- Two of these stand on either side of a balance's weighing cell and carry its calibration unit: a lifter on a pin, a geared motor and a 195 g weight.
- Datum: the front M3 thread in the chassis' side; y back, z up. The second thread is at (22, 0). The chassis' side is flat from z -6 to +6.
- Motor, on one side only: shaft at (9, 26), a 4 mm boss, M1.6 threads 4.5 mm before and behind it. It sits inboard, its cam outboard.
- Lifter pin: 4 mm, at (44, 40). On the motor's side it pushes up with 6.9 N, while the cam pushes the motor shaft down with 8.2 N.
- Weight: an 8 mm journal at (-23, 41) passes through and drops 2.5 mm. It must hang free, yet be caught if the balance is knocked.
- On one side the lifter's arm swings 1.75 mm outside the chassis' face.
- 6,000 a year, indoors at 5 to 40 °C.

Everything the piece holds lies in one plane, so a flat plate will do. I laser-cut it from 304 stainless sheet, which needs no coating and no press tool at 6,000 a year.

- **One part for both sides:** a flat plate can face either way. The motor holes stay empty on one side, which is cheaper than a second part.
- **Thickness 1.5 mm:** the lifter's arm leaves 1.75 mm, so 0.25 mm remains. 2 mm sheet would foul it.
- **Pivot hole:** reamed to 4.1 mm after cutting, so the 4 mm pin turns with little play.
- **Motor holes:** 4.4 mm centres the boss, and two 2 mm holes pass the M1.6 screws.
- **Weight slot:** 10 mm wide and 12.5 mm high, it leaves at least 1 mm round the journal in both end positions. It is closed all round, with at least 4 mm of steel beside it, so a knocked weight cannot jump out.
- **Foot:** two 3.4 mm holes 22 mm apart keep the plate from turning.

The part in CadQuery (millimetres):

```python
"""Cheek. x runs back and y up; the brief's datum, the front M3 thread, lies at (246, 92)."""

import cadquery as cq

BRACKET = 1.5
CLEAR_M3 = 3.4
BRIDGE_Z = 86
BRIDGE_TOP = 98
BRIDGE_MID = (BRIDGE_Z + BRIDGE_TOP) / 2
WEIGHT_AT = (223, 133)
JOURNAL_D = 8
WEIGHT_DROP = 2.5
LIFTER_PIVOT = (290, 132)
PIN_HOLE = 4.1
CAM_AT = (255, 118)
CHEEK_SCREWS = [(246, BRIDGE_MID), (268, BRIDGE_MID)]
CHEEK = [(238, 87), (276, 87), (297, 126), (297, 139), (240, 139), (232, 142), (213, 142),
         (213, 121), (238, 114)]
CHEEK_R = 2
N20_BOSS = 4  # boss round the shaft, diameter
N20_APART = 9  # the two M1.6 threads, centre to centre

MOTOR_SCREWS = [(CAM_AT[0] + s * N20_APART / 2, CAM_AT[1]) for s in (1, -1)]

blank = cq.Workplane("XY").polyline(CHEEK).close().extrude(BRACKET).edges("|Z").fillet(CHEEK_R)

result = (
    blank.faces(">Z").workplane(origin=(0, 0, 0))
    .pushPoints(CHEEK_SCREWS).hole(CLEAR_M3)
    .pushPoints([CAM_AT]).hole(N20_BOSS + 0.4)
    .pushPoints(MOTOR_SCREWS).hole(2)
    # cages the weight against shocks, 1 mm clear of it
    .pushPoints([(WEIGHT_AT[0], WEIGHT_AT[1] - WEIGHT_DROP / 2)])
    .slot2D(WEIGHT_DROP + JOURNAL_D + 2, JOURNAL_D + 2, 90).cutThruAll()
    .pushPoints([LIFTER_PIVOT]).hole(PIN_HOLE)
)
```
